You are designing the side members of a hinged lid over a machine. Keep them light: the complete lid should stay near 5 kg, since two 100 N gas springs have to balance it.

Each member runs from front to back between two 20 mm square cross bars, 588 mm apart, and is joined to them by corner brackets with M4 screws. The brackets also carry the roof pane. Between the pane's edge and the fixed frame beside the lid there are 22.5 mm; keep at least 1 mm off the frame.

Measured from the front bar, a gas spring's lug sits under the member at 295 mm, on two M4 screws 36 mm apart. The spring's eye is 18 mm below the member's underside and pushes almost along it with 100 N. Its exact place is set at assembly. 200 members a year.

The spring's push is small but off-centre. With its eye 28 mm below the middle of a 20 mm bar it bends the bar with about 100 x 28 = 2,800 N mm. A 20 mm T-slot section has about 8,000 mm⁴, so the stress is 3.5 MPa. A heavier bar would only load the springs.

At 20 mm square the bar matches the cross bars and leaves 2.5 mm of the 22.5 mm gap. Its weight is about 0.3 kg.

All four slots stay open. The lower one lets the spring's lug be shifted until the lid both shuts and opens fully, which drilled holes would not. The shift doesn't trim the balance, since it hardly changes the spring's lever about the hinge. The inner one takes the corner brackets, on M4 slot nuts.

So the piece is 6063-T6 extrusion, sawn square at 588 mm and anodised, with no other work. Equal lengths left and right keep the lid square.

The part in FreeCAD (millimetres):

```python
"""Lid side."""

import FreeCAD as App
import Part
from FreeCAD import Vector

DEPTH = 830
BAR = 45
OUT_Y = DEPTH / 2
CROSS_RAIL_Y = 237.5
LID_REAR = CROSS_RAIL_Y - BAR / 2 - 2

# A T-slot extrusion
size = 20
mouth = 6
lip = 1.8
room = 10
room_depth = 3.6
floor = 5
depth = 6.1
core = 4.2
length = LID_REAR + OUT_Y - 2 * size

half = size / 2
bar = Part.makeBox(size, size, length, Vector(-half, -half, 0))
bar = bar.makeFillet(size / 15, [e for e in bar.Edges if e.BoundBox.ZLength > length / 2])

side = [(mouth / 2, half), (mouth / 2, half - lip), (room / 2, half - lip),
        (room / 2, half - room_depth), (floor / 2, half - depth)]
points = [Vector(x, y, 0) for x, y in side + [(-x, y) for x, y in side[::-1]]]
slot = Part.Face(Part.makePolygon(points + points[:1])).extrude(Vector(0, 0, length))
for turn in (0, 90, 180, 270):
    bar = bar.cut(slot.rotated(Vector(0, 0, 0), Vector(0, 0, 1), turn))
bar = bar.cut(Part.makeCylinder(core / 2, length))

result = bar
Part.show(result)
```
